A servo's third gear turns directly above the motor, round a fixed tower that covers the motor's pinion. This is its wheel. Datum: the tower's top, on the wheel's axis.

- Tower: 7.6 mm across, reaching down from the datum.
- The wheel is pressed on a pinion (11 teeth, module 0.3, shift +0.45) that rests on the tower. The pinion's lowest 2 mm are turned down to 3.7 mm.
- Driving pinion: the same tooth data, at 8.6 mm centres, teeth from z = -4.2 to -2.5. Reduction 46:11.
- On that neighbouring axis a 14.6 mm wheel ends at z = -4.2, and a 6.4 mm pinion starts at z = -2.45. A 14.3 mm wheel starts at z = 2.35.
- Two screw heads, 5.8 mm from the axis, reach z = -4.1.
- 0.27 N·m at stall; 1,930 rpm; greased.
- 5,000 a year.

The teeth must lie nearly 3 mm below the only place where the wheel can be held, with a tower in between. So the wheel is a drum: a web on top, a toothed rim at the open end.

The rim runs from z = -3.9 to -2.7, which clears the screw heads by 0.2 mm and the pinion above by 0.25 mm. Above the rim, that pinion comes within 5.4 mm of the axis, so the drum is 10 mm across. Its 8.2 mm bore clears the tower by 0.3 mm and leaves a 0.9 mm wall.

The web is 1.9 mm thick and starts 0.1 mm above the tower, so the pinion's end takes the thrust. Its broached bore has eleven keys, 0.02 mm tight on the stubs, with a countersunk mouth.

It is turned, broached and hobbed in 16MnCr5, then case-hardened. The closed end is ground as the pinion's seat.

The part in CadQuery (millimetres):

```python
"""Wheel B. A toothed rim on a hollow drum, which hangs over the motor tower. Here z = 0 is the open end, 3.9 below the tower's top."""

import cadquery as cq
from math import acos, cos, degrees, pi, radians, sin, tan

FINE_BREAK = 0.1
LEAD_IN = 0.3
BACKLASH = 0.01
MIDDLE_BACKLASH = 0.03


class Gear:
    def __init__(self, module, teeth, shift, face, thinning=BACKLASH):
        self.module = module
        self.teeth = teeth
        self.shift = shift
        self.face = face
        self.thinning = thinning


PRESSURE_ANGLE = 20
WHEEL_B = Gear(0.3, 46, -0.28, 1.2, MIDDLE_BACKLASH)
PINION_B = Gear(0.3, 11, 0.45, 5.15)
PRESS = 0.02
RUN = 0.03
STUB_B = 3.7
KEY_H = 0.3
DRUM_D = 10
DRUM_BORE = 8.2
DRUM_H = 5.9
DRUM_WEB = 1.9


def tip_d(gear):
    return gear.module * (gear.teeth + 2 + 2 * gear.shift)


def root_d(gear):
    return gear.module * (gear.teeth - 2.5 + 2 * gear.shift)


def base_d(gear):
    return gear.module * gear.teeth * cos(radians(PRESSURE_ANGLE))


def half_tooth(gear, d):
    """Half the angle that an involute tooth spans at diameter d."""
    pressure, there = radians(PRESSURE_ANGLE), acos(min(1, base_d(gear) / d))
    on_pitch = (pi / 2 + 2 * gear.shift * tan(pressure) - gear.thinning / gear.module) / gear.teeth
    return degrees(on_pitch + tan(pressure) - pressure - tan(there) + there)


def polar(d, angle):
    return d / 2 * cos(radians(angle)), d / 2 * sin(radians(angle))


def gear_outline(gear):
    """Involute teeth, one of them on +X."""
    inner, start, outer, step = root_d(gear), base_d(gear), tip_d(gear), 360 / gear.teeth
    middle = (start + outer) / 2
    foot, waist, top = (half_tooth(gear, d) for d in (start, middle, outer))
    outline = cq.Workplane("XY").moveTo(*polar(inner, -foot))
    for at in (k * step for k in range(gear.teeth)):
        outline = (
            outline.lineTo(*polar(start, at - foot))
            .threePointArc(polar(middle, at - waist), polar(outer, at - top))
            .threePointArc(polar(outer, at), polar(outer, at + top))
            .threePointArc(polar(middle, at + waist), polar(start, at + foot))
            .lineTo(*polar(inner, at + foot))
            .threePointArc(polar(inner, at + step / 2), polar(inner, at + step - foot))
        )
    return outline.close()


def keyed_bore(pinion, stub):
    """Corners of a wheel's broached bore: it is tight on the pinion's stubs and has a key in each gap."""
    outer, inner = stub - PRESS, stub - 2 * KEY_H
    grown = Gear(pinion.module, pinion.teeth, pinion.shift, pinion.face, -RUN)
    top, foot = (half_tooth(grown, d) for d in (outer, inner))
    notch = [(inner, -foot), (outer, -top), (outer, 0), (outer, top), (inner, foot)]
    return [polar(d, k * 360 / pinion.teeth + angle) for k in range(pinion.teeth) for d, angle in notch]


def keyed_mouth(stub):
    """The countersink that centres a pinion's stubs on a wheel's keys; its wide end lies on z = 0."""
    depth = KEY_H + 2 * FINE_BREAK
    return cq.Workplane(obj=cq.Solid.makeCone(stub / 2 + FINE_BREAK, stub / 2 + FINE_BREAK - depth, depth))


mouth = keyed_mouth(STUB_B).rotate((0, 0, 0), (1, 0, 0), 180).translate((0, 0, DRUM_H))
drum = cq.Workplane("XY").circle(DRUM_D / 2).extrude(DRUM_H).faces(">Z").edges().chamfer(LEAD_IN)
hollow = cq.Workplane("XY").circle(DRUM_BORE / 2).extrude(DRUM_H - DRUM_WEB)
bore = cq.Workplane("XY").polyline(keyed_bore(PINION_B, STUB_B)).close().extrude(DRUM_H)

result = (
    gear_outline(WHEEL_B)
    .extrude(WHEEL_B.face)
    .union(drum)
    .cut(hollow)
    .cut(bore)
    .cut(mouth)
)
```
